A servo's potentiometer has to follow the output shaft through 180° without play, even if the two axes are slightly offset, and this piece links them. Taking the shoulder of the potentiometer's shaft as zero, its blade stands 1.3 mm high, 2.2 mm long and 1.4 mm wide with round ends and a 0.3 mm chamfer round its tip, 0.3 mm off the axis along its length; the output shaft ends at 2.2 mm with a round-ended socket 3.2 × 1.8 mm and 2.0 mm deep, its length at right angles to the blade's and also 0.3 mm off the axis, a quarter turn clockwise from the blade's offset as seen from above. A bearing bore of 5.0 mm surrounds the link from 1.9 mm upward; only the sensor's friction loads it, the output shaft must pull off by hand, and 5,000 are needed each year.

Blade and socket already stand crosswise, so the link can work as a small sliding cross. It has a slot below and a key on top, each with 0.3 mm of room along its length. An offset slides away instead of bending the sensor's shaft.

Across the keys there must be no play. A moulded size can't promise that, so slot and key are 0.2 mm free, and four small ribs on each take up the rest. Each rib is crushed by 0.1 mm. The key's ribs have pointed tops that lead them in; between the slot's ribs, the blade's own chamfer does so.

Acetal suits this: it slides, it is tough enough for the ribs, and it moulds cleanly at this size.

Both keys follow their partners' 0.3 mm offset, so the parts go together one way only and the sensor can't be fitted half a turn out.

The body is 4.6 mm across and 2.0 mm high. It clears the bearing's bore and leaves 0.2 mm to the shaft's end.

CAD program (FreeCAD, mm):

```python
"""Sensor coupler. The slot lies across the key, so that the coupler takes up an offset between sensor and shaft. Both lie off centre and fit one way only; ribs leave neither any play."""

import FreeCAD as App
import Part
from FreeCAD import Vector

SEAM_BREAK = 0.15
LEAD_IN = 0.3
RIB_R = 0.3  # crush ribs
KEY_L, KEY_W, KEY_H, KEY_OFF = 3.2, 1.8, 2.0, 0.3  # socket for the sensor coupler, off centre so that it fits one way
POT_BLADE_L = 2.2
POT_BLADE_W = 1.4
POT_BLADE_H = 1.3
POT_BLADE_OFF = 0.3
COUPLER_D = 4.6
COUPLER_H = 2.0
COUPLER_PLAY, COUPLER_SLIDE = 0.2, 0.3  # across and along each key
KEY_RIB_PITCH, BLADE_RIB_PITCH, RIB_CRUSH = 1.0, 0.8, 0.1


def slot(length, width, height):
    """Upright prism with round ends, lengthwise along x."""
    r = width / 2
    x = length / 2 - r
    outline = [
        Part.LineSegment(Vector(-x, -r, 0), Vector(x, -r, 0)),
        Part.Arc(Vector(x, -r, 0), Vector(x + r, 0, 0), Vector(x, r, 0)),
        Part.LineSegment(Vector(x, r, 0), Vector(-x, r, 0)),
        Part.Arc(Vector(-x, r, 0), Vector(-x - r, 0, 0), Vector(-x, -r, 0)),
    ]
    wire = Part.Wire([c.toShape() for c in outline])
    return Part.Face(wire).extrude(Vector(0, 0, height))


def crush_rib(height):
    """Upright, with a pointed top that leads it in."""
    shank = Part.makeCylinder(RIB_R, height - 2 * RIB_R)
    tip = Part.makeCone(RIB_R, RIB_R / 5, 2 * RIB_R, Vector(0, 0, height - 2 * RIB_R))
    return shank.fuse(tip).removeSplitter()


rib = crush_rib(KEY_H - LEAD_IN)

key = slot(KEY_L - COUPLER_SLIDE, KEY_W - COUPLER_PLAY, KEY_H)
key = key.makeChamfer(LEAD_IN, [e for e in key.Edges if abs(e.CenterOfMass.z - KEY_H) < 1e-4])
key.translate(Vector(KEY_OFF, 0, COUPLER_H))

coupler = Part.makeCylinder(COUPLER_D / 2, COUPLER_H).fuse(key).removeSplitter()
seam = [e for e in coupler.Edges if abs(e.CenterOfMass.z - COUPLER_H) < 1e-4 and e.Length < COUPLER_D]
coupler = coupler.makeFillet(SEAM_BREAK, seam)

rib_y = KEY_W / 2 + RIB_CRUSH - RIB_R
coupler = coupler.multiFuse([
    rib.translated(Vector(KEY_OFF + i * KEY_RIB_PITCH / 2, j * rib_y, COUPLER_H))
    for i in (-1, 1) for j in (-1, 1)
]).removeSplitter()

blade_h = POT_BLADE_H + COUPLER_PLAY
blade = slot(POT_BLADE_L + COUPLER_SLIDE, POT_BLADE_W + COUPLER_PLAY, blade_h)
blade.rotate(Vector(0, 0, 0), Vector(0, 0, 1), 90)
blade.translate(Vector(0, POT_BLADE_OFF, 0))
rib_x = POT_BLADE_W / 2 + RIB_R - RIB_CRUSH
for i in (-1, 1):
    for j in (-1, 1):
        at = Vector(i * rib_x, POT_BLADE_OFF + j * BLADE_RIB_PITCH / 2, 0)
        blade = blade.cut(Part.makeCylinder(RIB_R, blade_h, at))

result = coupler.cut(blade).removeSplitter()
Part.show(result)
```
